- Face of a hand-held toy remote; carries its circuit board.
- Datum: midway between the sticks, heights from the remote's back.
- Board: top at 16.5, 1.2 thick. Screws 2.2 × 6.5 at (±8.8, 13.8) and (±13, −20.6); 1.6 locating holes at (−33.5, −14) and (17, −18.5).
- Sticks: pivots at (±21.5, 0, 23.1), tilting 25° each way. Each has a 12.5-radius dome and a 5.2 neck.
- Buttons, 5.6 across: (0, 3), (0, −5.4), (±4.2, −13.5), (25, −20.4), (33.2, −18). Flange tops at 23.0.
- Lamp: 3 mm, at (0, 15.4).
- Switch knob: 2 × 2, at height 18.7, sliding 2 along the −Y wall's middle.
- Forefinger keys: 14 × 7, 19 from each pivot, 50° up from the outward direction, middles at 18.15.
- Rear shell: meets at 16, with a lip 0.6 thick and 0.8 high, 1.0 inside the outline; 2.2 × 6.5 screws, heads seated at 13.8, at (±41, −8) and (±35, −30.5).
- Room: 110 × 70.
- 100,000 a year.

A handled case wants stiffness and clean screw threads, so this is ABS, with 1.6 mm walls. All openings face the front or the seam, so a two-plate mould forms them.

The stick domes rise above the 25 mm face. Two mounds, 1.2 mm thick, climb over them. Their windows are 19.6 mm square with 8 mm corners. At full tilt on one axis the neck's side reaches about 8.4 mm from the centre, inside the 9.8 mm half-width, and the shell clears the dome by 0.5 mm. Left solid, the ring where each mound meets the face would be about 2.6 mm thick, 1 mm more than the walls, and would cool slowly and sink. So it is cored from behind, out to 16.4 mm from the stick's centre and up to a height of 25.5 mm, which leaves 1.3 to 1.7 mm.

Button holes are 6.0 mm, 0.2 mm clear all round. The board screws up against four bosses with 1.7 mm pilots, and two pins locate it. Four more bosses reach 1 mm past the seam, as spigots for the rear shell.

The key windows are cut from the seam, so the keys drop in before closing. Raised grips and a middle panel, 0.45 mm proud, shape the face.

The model, in build123d:

```python
"""Remote front shell."""

import functools
import math
from build123d import *

SEAM, FACE, CASE_WALL = 16, 25, 1.6  # depth behind the seam and wall
OUTLINE = (  # right half, from the top: x and y at the seam, then the width of the rounded edge in front and behind
    (0, 19.6, 1.6, 6.5), (6.5, 19.6, 1.6, 6.5), (12.5, 19.7, 1.7, 6.6), (16, 20.8, 2.4, 7.5), (19.3, 21.7, 2.9, 8), (23.7, 20.7, 2.6, 7.3), (28, 18.6, 2.2, 6.5),
    (33.7, 14.6, 2.2, 6), (38.7, 9.6, 2.6, 6), (42.4, 4, 3.6, 6.5), (46, -5, 7, 8), (48, -15, 9.8, 9.5), (48.5, -24.5, 10.5, 10), (46.6, -32.2, 10.8, 10),
    (42, -36.6, 11, 10), (36, -37.9, 11.2, 10), (28.4, -36.1, 10, 9), (22.8, -32.1, 6.6, 7.5), (19.7, -28.7, 3.8, 6.3), (16, -27.1, 2.8, 5.5), (9, -27, 2.8, 5.5), (0, -27, 2.8, 5.5))
LIP_T, LIP_H, LIP_PLAY = 0.6, 0.8, 0.15
STEP = 0.45  # the grips and the middle panel stand this much proud
PANEL = ((5.5, 10.2), (5.5, -10.5), (15.2, -30))  # right edge of the middle panel
GRIP_EDGE = ((22.5, -17), (18.2, -21), (19.9, -30))
GRIP_TOP = ((37, 0.5), (46, 8.5))
THUMB_PAD = ((36.8, -8), (36.8, -22.3), (23, -25), (20.6, -21), (27, -12))
STICK_X, WINDOW, WINDOW_R = 21.5, 19.6, 8
MOUND_R, MOUND_STEP, MOUND_SPHERE, MOUND_CENTRE = 17.3, 2.2, 18.25, 17.75
MOUND_FOOT, PANEL_RAMP = 18, 1.6
MOUND_WALL = 1.2
MOUND_CORE_R, MOUND_CORE_TOP = 16.3, 25.5  # hollows the ring at each mound's foot, which would sink if it were solid
LAMP_Y, LAMP_PANEL = 15.4, (13.6, 5.4)
BUTTONS = ((0, 3), (0, -5.4), (-4.2, -13.5), (4.2, -13.5), (25, -20.4), (33.2, -18))
BUTTON_D = 5.6
KEY_ANGLE = 50
KEY_REACH = 19
KEY_L = 14
KEY_H = 7
KEY_BEZEL, TOP_PANEL = (19, 6.6), (23, 18, 6.5)  # raised on the side wall: length and height; length at the seam and at the top, and height
SWITCH_SLOT, SWITCH_PANEL = (5.6, 3.9), (24, 5)
PCB_TOP, PCB_T = 16.5, 1.2
SIDE_TACT = (2.55, 4.5, 3.3)
KEY_Z = PCB_TOP - SEAM + SIDE_TACT[2] / 2  # the key's middle lies on its switch's plunger
REMOTE_PILOT = 1.7
BOSS_D = 4.4
CASE_SCREWS = ((-41, -8), (41, -8), (-35, -30.5), (35, -30.5))
PCB_SCREWS = ((-8.8, 13.8), (8.8, 13.8), (-13, -20.6), (13, -20.6))
PCB_PINS, PCB_PIN_D = ((-33.5, -14), (17, -18.5)), 1.6  # locate the board


def polar(radius, angle):
    return radius * math.cos(math.radians(angle)), radius * math.sin(math.radians(angle))


def turned(*points, radii=None):
    """A solid of revolution about Z from its (radius, z) corners; radii rounds the corners with those numbers."""
    with BuildPart() as body:
        with BuildSketch(Plane.XZ) as section:
            Polygon(*points, align=None)
            for corner, radius in (radii or {}).items():
                fillet(section.vertices().sort_by_distance(points[corner])[0], radius)
        revolve(axis=Axis.Z)
    return body.part


def slab(*points, radii=None):
    """The same outline in X and Z, drawn out 4 to each side."""
    with BuildPart() as body:
        with BuildSketch(Plane.XZ) as section:
            Polygon(*points, align=None)
            for corner, radius in (radii or {}).items():
                fillet(section.vertices().sort_by_distance(points[corner])[0], radius)
        extrude(amount=4, both=True)
    return body.part


def tapered(plane, length, width, height, angle, radius=0.0):
    """A block that stands on the plane and narrows by the draft angle."""
    with BuildPart() as block:
        with BuildSketch(plane):
            RectangleRounded(length, width, radius) if radius else Rectangle(length, width)
        extrude(amount=height)
        draft(block.faces().filter_by(plane, reverse=True), plane, angle)
    return block.part


def facing_down(x, y, z, angle=0):
    return Plane((x, y, z), x_dir=(*polar(1, angle), 0), z_dir=(0, 0, -1))


def facing_up(x, y, z, angle=0):
    return Plane((x, y, z), x_dir=(*polar(1, angle), 0), z_dir=(0, 0, 1))


def rim_points(inset=0.0):
    """The case's outline at the seam, clockwise: each point moved in by inset, its inward normal, and its two edge widths."""
    rows = [*OUTLINE, *((-x, *rest) for x, *rest in OUTLINE[-2:0:-1])]
    spots = [Vector(x, y) for x, y, *_ in rows]
    normals = [((spots[(k + 1) % len(spots)] - spot).normalized() + (spot - spots[k - 1]).normalized()).normalized().rotate(Axis.Z, -90) for k, spot in enumerate(spots)]
    return [(spot + normal * inset, normal, row[2:]) for spot, normal, row in zip(spots, normals, rows)]


def contour(points, z):
    """A closed curve through one point for each row of the outline, with a slight crease where each grip leaves the bridge."""
    spots = [spot for spot, *_ in rim_points()]
    runs = [0]
    for a, b in zip(spots, spots[1:] + spots[:1]):
        runs.append(runs[-1] + (b - a).length)
    spots = [Vector(p.X, p.Y, z) for p in (*points, points[0])]
    whole = Edge.make_spline(spots[:-1], periodic=True, parameters=runs)
    cuts = {0: 0, 5: 0, 10: 0, 14: 0, 18: 4, 24: 4, 28: 0, 32: 0, 37: 0, 42: 0}
    way = lambda k, sense: whole.derivative_at(spots[k], 1).rotate(Axis.Z, sense * cuts[k])
    return Wire([Edge.make_spline(spots[a:b + 1], [way(a, 1), way(b, -1)], parameters=runs[a:b + 1], scale=False) for a, b in zip(cuts, list(cuts)[1:])])


@functools.cache
def case_half(side, inset=0.0, drop=None):
    """The front (1) or rear (-1) half of the case as a solid; inset moves its wall in, and drop its flat face."""
    depth = (FACE - SEAM if side > 0 else SEAM) - (inset if drop is None else drop)
    rims, levels = rim_points(inset), []
    core = [Vector(math.copysign(min(abs(spot.X), 33), spot.X), min(max(spot.Y, -22), 0)) for spot, *_ in rims]
    ways = [(normal + (heart - spot).normalized() * 1.5).normalized() for (spot, normal, _), heart in zip(rims, core)]
    for t in (k / 4 for k in range(5)):
        run, rise = 3 * t * (1 - t) ** 2 * 0.05 + 3 * t * t * (1 - t) * 0.3 + t**3, 3 * t * (1 - t) ** 2 * 0.58 + 3 * t * t * (1 - t) * 0.92 + t**3
        widths = [edges[side < 0] - inset * min(0.9, edges[side < 0] / 8) for _, _, edges in rims]
        levels.append(contour([spot + way * width * run for (spot, _, _), way, width in zip(rims, ways, widths)], SEAM + side * depth * rise))
    return Solid.make_loft(levels)


def case_prism(inset, low, high):
    return Solid.extrude(Face(contour([spot for spot, *_ in rim_points(inset)], low)), (0, 0, high - low))


def both_sides(points):
    return [points, [(-x, y) for x, y in points[::-1]]]


def key_place(side):
    """X runs out through the middle of the shoulder key, from the centre of its stick."""
    return Location((side * STICK_X, 0, SEAM), (0, 0, 90 - side * (90 - KEY_ANGLE)))


@functools.cache
def key_window(side):
    """The part of a shoulder key's window in the front (1) or rear (-1) shell."""
    plane = (facing_up if side > 0 else facing_down)(KEY_REACH - 0.5, 0, -side * (LIP_H + 0.5))
    height = KEY_H / 2 + side * KEY_Z + 0.2 + LIP_H + 0.5
    return tapered(plane, 5.6, KEY_L + 0.4 + 2 * height * math.tan(math.radians(3)), height, 3)


@functools.cache
def switch_slot():
    return tapered(facing_up(0, OUTLINE[-1][1] + 0.5, SEAM - 0.5), SWITCH_SLOT[0] + 0.3, 5, SWITCH_SLOT[1] + 0.5, 3)


def mound_room(inset):
    """The solid under a stick's mound, inset from its skin."""
    radius = MOUND_SPHERE - inset
    foot = min(radius * 0.9, MOUND_R - 0.7 - inset)
    with BuildPart() as room:
        with BuildSketch(Plane.XZ):
            with BuildLine():
                spring = (foot, MOUND_CENTRE + math.sqrt(radius**2 - foot**2))
                Polyline((0, MOUND_CENTRE + radius), (0, FACE - 3), (foot + 0.1, FACE - 3), spring)
                RadiusArc(spring, (0, MOUND_CENTRE + radius), -radius)
            make_face()
        revolve(axis=Axis.Z)
    return room.part


def boss(z_from, z_to, d):
    """A round boss that is d across at its free end z_to, with draft."""
    return turned((0, z_from), (d / 2 + 0.012 * abs(z_to - z_from), z_from), (d / 2, z_to), (0, z_to))


def pilot_hole(mouth, depth):
    """Blind hole that runs up from its mouth, for a 2.2 thread-forming screw."""
    r = REMOTE_PILOT / 2
    return turned((0, mouth), (r + 0.3, mouth), (r + 0.04, mouth + 0.4), (r + 0.04 - depth / 100, mouth + depth), (0, mouth + depth))


@functools.cache
def make_front_shell():
    flange = turned((0, FACE - 3), (MOUND_FOOT + 0.1, FACE - 3), (MOUND_FOOT, FACE + 0.1), (MOUND_R - 0.4, FACE + MOUND_STEP), (0, FACE + MOUND_STEP), radii={3: 1.2})
    outer, inner, lowered = mound_room(0), mound_room(MOUND_WALL), case_half(1, 0.25, STEP)
    ring_core = turned((0, FACE - 3), (MOUND_CORE_R + 0.1, FACE - 3), (MOUND_CORE_R, MOUND_CORE_TOP), (0, MOUND_CORE_TOP))
    r, tip = PCB_PIN_D / 2 - 0.1, PCB_TOP - PCB_T - 0.5
    pin = turned((0, PCB_TOP + 0.1), (r, PCB_TOP + 0.1), (r, tip + 0.4), (r - 0.3, tip), (0, tip))
    with BuildPart() as panel:
        add(tapered(facing_up(0, OUTLINE[-1][1] + 0.5, SEAM), SWITCH_PANEL[0], 1.5, SWITCH_PANEL[1], 3))
        fillet(panel.edges().group_by(Axis.Z)[-1].filter_by(Axis.Y), 3)
    top = [*GRIP_TOP, (46, 30), (-46, 30), *((-x, y) for x, y in GRIP_TOP[::-1]), (-12, PANEL[0][1]), (12, PANEL[0][1])]
    with BuildPart() as steps:
        with BuildSketch(Plane.XY.offset(FACE + 1)):
            Polygon(*top, align=None)
            for strip in both_sides([*PANEL[1:], *GRIP_EDGE[::-1], (12, -8)]):
                Polygon(*strip, align=None)
        extrude(amount=-11, taper=1.5)
        add(lowered, mode=Mode.SUBTRACT)
        with Locations(key_place(1), key_place(-1)):
            add(tapered(facing_up(KEY_REACH, 0, -2), 8, KEY_BEZEL[0], KEY_BEZEL[1] + 2, 3), mode=Mode.SUBTRACT)
        with Locations((0, OUTLINE[0][1])):
            add(slab((-TOP_PANEL[0] / 2, SEAM - 2), (TOP_PANEL[0] / 2, SEAM - 2), (TOP_PANEL[1] / 2, SEAM + TOP_PANEL[2]), (-TOP_PANEL[1] / 2, SEAM + TOP_PANEL[2])), mode=Mode.SUBTRACT)
    with BuildPart() as room:
        add(case_half(1, CASE_WALL))
        with Locations((-STICK_X, 0), (STICK_X, 0)):
            add(inner)
            add(ring_core)
        with Locations(*CASE_SCREWS):
            add(boss(FACE, SEAM - 1, BOSS_D), mode=Mode.SUBTRACT)
        with Locations(*PCB_SCREWS):
            add(boss(FACE, PCB_TOP, BOSS_D), mode=Mode.SUBTRACT)
        with Locations(*PCB_PINS):
            add(boss(FACE, PCB_TOP + 0.1, 2.4), mode=Mode.SUBTRACT)
    with BuildPart() as shell:
        add(case_half(1))
        add(steps.part, mode=Mode.SUBTRACT)
        with BuildSketch(Plane.XY.offset(FACE - 0.3)):
            for pad in both_sides(list(THUMB_PAD)):
                Polygon(*pad[::-1], align=None)
        extrude(amount=1, mode=Mode.SUBTRACT)
        with Locations((0, LAMP_Y, FACE)):
            Box(*LAMP_PANEL, 2 * (STEP + 0.25), mode=Mode.SUBTRACT)
        with BuildSketch(Plane.YZ):
            Polygon((PANEL[0][1] - PANEL_RAMP, FACE), (PANEL[0][1] + 0.1, FACE - STEP), (PANEL[0][1] + 0.1, FACE + 1), (PANEL[0][1] - PANEL_RAMP, FACE + 1), align=None)
        extrude(amount=12, both=True, mode=Mode.SUBTRACT)
        add(panel.part)
        with Locations((-STICK_X, 0), (STICK_X, 0)):
            add(flange)
            add(outer)
        add(room.part, mode=Mode.SUBTRACT)
        add(case_prism(CASE_WALL - LIP_T - LIP_PLAY, SEAM - 1, SEAM + LIP_H + LIP_PLAY) - case_prism(CASE_WALL + 0.6, SEAM - 2, SEAM + 2), mode=Mode.SUBTRACT)
        with Locations(*CASE_SCREWS):
            add(boss(SEAM + 0.5, SEAM - 1, BOSS_D))  # spigot
            add(pilot_hole(SEAM - 1, 7.8), mode=Mode.SUBTRACT)
        with Locations(*PCB_SCREWS):
            add(pilot_hole(PCB_TOP, 6), mode=Mode.SUBTRACT)
        with Locations(*PCB_PINS):
            add(pin)
        with BuildSketch(Plane.XY.offset(FACE + 4)):
            with Locations((-STICK_X, 0), (STICK_X, 0)):
                RectangleRounded(WINDOW, WINDOW, WINDOW_R)
        extrude(amount=10, mode=Mode.SUBTRACT)
        with BuildSketch(Plane.XY.offset(FACE - 3)):
            with Locations(*BUTTONS):
                Circle(BUTTON_D / 2 + 0.2)
            with Locations((0, LAMP_Y)):
                Circle(1.7)  # 3 mm lamp
        extrude(amount=8, mode=Mode.SUBTRACT)
        with Locations(key_place(1), key_place(-1)):
            add(key_window(1), mode=Mode.SUBTRACT)
        add(switch_slot(), mode=Mode.SUBTRACT)
    return shell.part


result = make_front_shell()
```
